Two brass bushes of 2.0 bore hold this turning pinion in a servo, one at 0 to 1.6 above the lower bush's underside and one at 6.5 to 8.1, where a roof closes the hole. It is driven by a steel wheel whose hub lies from 1.8 to 3.8 and is pushed on from below, and it drives a case-hardened wheel 9.0 away, spanning 4.2 to 6.1, with 36 teeth of module 0.4, 25 degrees and -0.35 shift. Torque at stall is 0.18 N m, speed about 1,000 rpm, end play 0.15 and the yearly number 20,000.

Nine teeth fit the centres, and they carry 0.18 / 0.0018 = 100 N. The root circle is 2.88, so a 2.0 bore would leave only 0.44 under each tooth. I make pinion and shaft one piece instead, with a journal at each end, so the mesh lies between two bearings.

Small, heavily loaded teeth need hard flanks over a tough core: 16MnCr5, turned, hobbed and case-hardened. The journals are ground afterwards to 1.99, for 0.01 of play in the bushes.

From the lower journal up come a stub, 2.2 long and 4.0 across, and full teeth 4.55 across. The stub is the same teeth turned down. It keys into the wheel's hub, which stops against the full teeth.

The stub's lower end rests on the bush. At 7.8 long overall, the shaft keeps 0.15 from the roof.

CAD program (FreeCAD, mm):

```python
"""Second pinion. Origin: the shaft's lower end, 0.15 above the lower bush's underside."""

import math
import FreeCAD as App
import Part
from FreeCAD import Vector

LEAD_IN = 0.3
PRESSURE_ANGLE = 25
MODULE, TEETH, SHIFT, TIP, BACKLASH = 0.4, 9, 0.35, 4.55, 0.015
PIN_D, RUNNING_PLAY = 2.0, 0.01  # the bushes' bore, and the play that comes off the journals
SHAFT_D = PIN_D - RUNNING_PLAY
SECOND_STUB_D = 4.0
EDGE = 0.1  # broken edges on gears and bushes
END_PLAY, FACE_GAP = 0.15, 0.4  # each gear is drawn resting low; risen, it still clears the next by 0.25
BUSH_H = 1.6
TOWER_BUSH_Z = 28.0
ROOF_SEAT_Z = 36.1
FIRST_WHEEL_Z = 23.1
FIRST_WHEEL_H = 1.9
SECOND_WHEEL_H, OUTPUT_FACE = 1.3, 4.7
SECOND_WHEEL_Z = FIRST_WHEEL_Z + FIRST_WHEEL_H + FACE_GAP
THIRD_PINION_Z = SECOND_WHEEL_Z + SECOND_WHEEL_H + FACE_GAP
OUTPUT_TOP_Z = THIRD_PINION_Z + OUTPUT_FACE
UPPER_BUSH_Z = ROOF_SEAT_Z - BUSH_H
SECOND_PINION_Z, SHAFT_END_Z = TOWER_BUSH_Z + END_PLAY, ROOF_SEAT_Z - END_PLAY


def tan(degrees):
    return math.tan(math.radians(degrees))


def polar(radius, radians):
    return Vector(radius * math.cos(radians), radius * math.sin(radians), 0)


def teeth_face():
    """Involute teeth with round roots, the first one on +x."""
    pitch_r = MODULE * TEETH / 2
    base_r = pitch_r * math.cos(math.radians(PRESSURE_ANGLE))
    tip_r = TIP / 2
    root_r = pitch_r + (SHIFT - 1.25) * MODULE
    foot_r = max(base_r, root_r + 0.3 * MODULE)
    thickness = MODULE * (math.pi / 2 + 2 * SHIFT * tan(PRESSURE_ANGLE)) - BACKLASH
    step = 2 * math.pi / TEETH

    def roll(radius):
        return math.sqrt((radius / base_r) ** 2 - 1)

    def flank(middle, side):
        """Five points of the involute, for two arcs."""
        rolls = [roll(foot_r) + (roll(tip_r) - roll(foot_r)) * k / 4 for k in range(5)]
        at_base = thickness / (2 * pitch_r) + roll(pitch_r) - math.atan(roll(pitch_r))
        return [polar(base_r * math.hypot(1, t), middle + side * (at_base - t + math.atan(t))) for t in rolls]

    rising, falling = flank(0, -1), flank(0, 1)
    way = [*rising, Vector(tip_r, 0, 0), *falling[::-1], polar(root_r, step / 2), flank(step, -1)[0]]
    tooth = [Part.Arc(*way[k:k + 3]).toShape() for k in range(0, len(way) - 1, 2)]
    edges = [edge.rotated(Vector(0, 0, 0), Vector(0, 0, 1), 360 * k / TEETH) for k in range(TEETH) for edge in tooth]
    return Part.Face(Part.Wire(edges))


def turned(outline):
    """A solid of revolution about z through (radius, z) corners."""
    points = [Vector(r, 0, z) for r, z in outline]
    profile = Part.Face(Part.makePolygon(points + points[:1]))
    return profile.revolve(Vector(0, 0, 0), Vector(0, 0, 1), 360)


def stub_and_teeth(stub_d, start, shoulder, end):
    """A pinion's turned rim as (radius, z) corners: a stub with its lead-in from start to the shoulder, then full teeth."""
    tip, stub = TIP / 2, stub_d / 2
    return [(stub - LEAD_IN, start), (stub, start + LEAD_IN), (stub, shoulder), (tip, shoulder), (tip, end - EDGE), (tip - EDGE, end)]


SECOND_PINION_H, JOURNAL_L = SHAFT_END_Z - SECOND_PINION_Z, BUSH_H - END_PLAY
SECOND_TEETH_Z = UPPER_BUSH_Z - END_PLAY - SECOND_PINION_Z


def second_blank(journal_d=SHAFT_D):
    """Too small for a bore, this pinion is cut on its shaft, whose two journals straddle the mesh."""
    r, end = journal_d / 2, SECOND_PINION_H
    return [(0, 0), (r - LEAD_IN, 0), (r, LEAD_IN), (r, JOURNAL_L),
            *stub_and_teeth(SECOND_STUB_D, JOURNAL_L, OUTPUT_TOP_Z - SECOND_PINION_Z, SECOND_TEETH_Z),
            (r, SECOND_TEETH_Z), (r, end - LEAD_IN), (r - LEAD_IN, end), (0, end)]


teeth = teeth_face().extrude(Vector(0, 0, SECOND_PINION_H))
# the blank's seam lies in a gap between teeth
blank = turned(second_blank()).rotated(Vector(0, 0, 0), Vector(0, 0, 1), 180 / TEETH)

result = teeth.common(blank).removeSplitter()
Part.show(result)
```
